We need the piece that joins a gripper to a robot's lift shaft. Users change tools, so it must come off and return to the same angle.

z = 0 is the gripper's top face, 76 x 50 mm, up positive. It has M5 threads 10 mm deep at x ±30, y ±18, and two Ø5 dowels standing 7 mm proud at (-30, -7) and (30, 7).

The shaft is Ø25 with a Ø15 bore. Its last 30 mm are free for the adapter, and a collar starts 38 mm from its end. A flat, 11.5 mm from the axis and facing +x, is centred 17 mm above the end. Two 4 mm hoses come down the bore to barbs 3.5 mm either side of the axis, 7 mm tall.

Loads are 20 kg, 28 N m about the shaft and 1700 N along it at peak. 1,000 a year.

Set screws alone would work loose, so the hub clamps. It is Ø40 and 28 mm high on a 76 x 50 x 10 mm plate. A 1.5 mm slit down one side, and a cross cut at its foot, free the hub to close under two M4 screws. At 4 kN each they hold up to 2 x 0.12 x 8,000 = 1.9 kN along the shaft or, at 12.5 mm radius, 24 N m, still to be tested. An M8 set screw on the flat sets the angle and backs up the torque.

The shaft goes in 30 mm and stops on a shoulder; below it a Ø15 hole passes the hoses. One dowel has a round hole. The other has a slot 1 mm longer that points at the first, so small errors in their distance don't matter. Gripper screws sit in counterbores with 4 mm under the heads.

It is milled from a 6061 block and anodised.

The part in build123d (millimetres):

```python
"""Tool adapter. Two screws clamp the slit hub on the quill; the set screw clocks it on the flat."""

from build123d import *

CLEAR = {3: 3.4, 4: 4.5, 5: 5.5, 6: 6.6, 8: 9, 10: 11, 12: 14}
COUNTERBORE = {4: 8, 5: 10, 6: 11, 8: 15, 10: 17}
LEAD_IN = 0.5
FIT = 0.04
PIN_D = 5


def pairs(*places):
    """Each place and its mirror image across the first axis."""
    return [(u, side * v) for u, v in places for side in (-1, 1)]


QUILL_D = 25
QUILL_BORE = 15
ADAPTER_HUB_D, ADAPTER_HUB, ADAPTER_T, ADAPTER_FLOOR, ADAPTER_SEAT, ADAPTER_SCREW_Z = 40, 28, 10, 4, 30, 25
CLAMP_SLIT, CLAMP_RELIEF, CLAMP_SEAT, CLAMP_HOLES = 1.5, (-5, 12), 6, [(-16, 20), (-16, 32)]  # on the far side of the hub: x, z
GRIPPER_TOP = 76
GRIPPER_WIDTH = 50
GRIPPER_HOLES, GRIPPER_PINS, ADAPTER_PIN_DEPTH = pairs((-30, 18), (30, 18)), [(-30, -7), (30, 7)], 7.5
PIN_SLOT_TRAVEL = 1  # the second dowel stands in a slot that points at the first
SIDE = Plane.XZ  # sketches as x, z
PIN_SLOT = Plane(GRIPPER_PINS[1], Vector(GRIPPER_PINS[1]) - Vector(GRIPPER_PINS[0]), (0, 0, 1))


def radial(angle, z):
    """The plane through the Z axis that looks outward at this angle and height."""
    return Plane(Pos(0, 0, z) * Rot(0, 0, angle) * Rot(0, 90, 0))


AXIS = [(0, 0)]
ON_FACE = (Align.CENTER, Align.CENTER, Align.MIN)


def boss(d, z0, z1, at=AXIS, on=Plane.XY, mode=Mode.ADD):
    with Locations(*[on.location * Pos(u, v, z0) for u, v in at]):
        Cylinder(d / 2, z1 - z0, align=ON_FACE, mode=mode)


def bore(d, z0, z1, at=AXIS, on=Plane.XY):
    boss(d, z0, z1, at, on, Mode.SUBTRACT)


def cone(d0, d1, z0, z1, at=AXIS, on=Plane.XY, mode=Mode.ADD):
    with Locations(*[on.location * Pos(u, v, z0) for u, v in at]):
        Cone(d0 / 2, d1 / 2, z1 - z0, align=ON_FACE, mode=mode)


def lead_in(d, z, way, at=AXIS, size=LEAD_IN):
    """The chamfer at the mouth of a bore that opens upward (1) or downward (-1)."""
    cone(*(d, d + 2 * size)[::way], *sorted((z, z - way * size)), at, mode=Mode.SUBTRACT)


def block(x0, x1, y0, y1, z0, z1, mode=Mode.ADD):
    with Locations((x0, y0, z0)):
        Box(x1 - x0, y1 - y0, z1 - z0, align=Align.MIN, mode=mode)


def prism(sketch, z0, z1, at=AXIS, on=Plane.XY, taper=0, mode=Mode.ADD):
    faces = [on.location * Pos(u, v, z0) * face for u, v in at for face in sketch.faces()]
    extrude(faces, z1 - z0, dir=on.z_dir, taper=taper, mode=mode)


def pocket(sketch, z0, z1, at=AXIS, on=Plane.XY):
    prism(sketch, z0, z1, at, on, mode=Mode.SUBTRACT)


def outline(corners):
    """A sketch through corners u, v, with a radius where a third number is given."""
    points = [c[:2] for c in corners]
    clockwise = sum(a[0] * b[1] - b[0] * a[1] for a, b in zip(points, points[1:] + points[:1])) < 0
    with BuildSketch() as sketch:
        Polygon(*(points[::-1] if clockwise else points), align=None)
        for u, v, r in (c for c in corners if c[2:] and c[2]):
            fillet(sketch.vertices().sort_by_distance((u, v, 0))[0], r)
    return sketch.sketch


def panel(length, width, r=0):
    return outline([(a * length / 2, b * width / 2, r) for a, b in ((-1, -1), (1, -1), (1, 1), (-1, 1))])


def slot(length, width, angle=0):
    with BuildSketch() as sketch:
        SlotOverall(length, width, rotation=angle)
    return sketch.sketch


ADAPTER_TOP = ADAPTER_T + ADAPTER_HUB


def pin_slot():
    return slot(PIN_D + FIT / 2 + PIN_SLOT_TRAVEL, PIN_D + FIT / 2)


with BuildPart() as adapter:
    prism(panel(GRIPPER_TOP, GRIPPER_WIDTH, 1), 0, ADAPTER_T)
    boss(ADAPTER_HUB_D, 0, ADAPTER_TOP)
    chamfer(adapter.edges().sort_by(Axis.Z)[-1], LEAD_IN)
    bore(QUILL_D, ADAPTER_TOP - ADAPTER_SEAT, ADAPTER_TOP)
    lead_in(QUILL_D, ADAPTER_TOP, 1)
    bore(QUILL_BORE, 0, ADAPTER_TOP)
    bore(8, 0, ADAPTER_HUB_D, on=radial(0, ADAPTER_SCREW_Z))
    (hinge_x, relief_z), r = CLAMP_RELIEF, ADAPTER_HUB_D / 2
    block(-r, hinge_x, -r, r, relief_z, relief_z + CLAMP_SLIT, Mode.SUBTRACT)
    block(-r, 0, -CLAMP_SLIT / 2, CLAMP_SLIT / 2, relief_z, ADAPTER_TOP, Mode.SUBTRACT)
    bore(4, 0, r, CLAMP_HOLES, SIDE)
    bore(CLEAR[4], -r, 0, CLAMP_HOLES, SIDE)
    bore(COUNTERBORE[4], -r, -CLAMP_SEAT, CLAMP_HOLES, SIDE)
    bore(PIN_D + FIT / 2, 0, ADAPTER_PIN_DEPTH, GRIPPER_PINS[:1])
    pocket(pin_slot(), 0, ADAPTER_PIN_DEPTH, on=PIN_SLOT)
    bore(CLEAR[5], 0, ADAPTER_T, GRIPPER_HOLES)
    bore(COUNTERBORE[5], ADAPTER_FLOOR, ADAPTER_T, GRIPPER_HOLES)

result = adapter.part
```
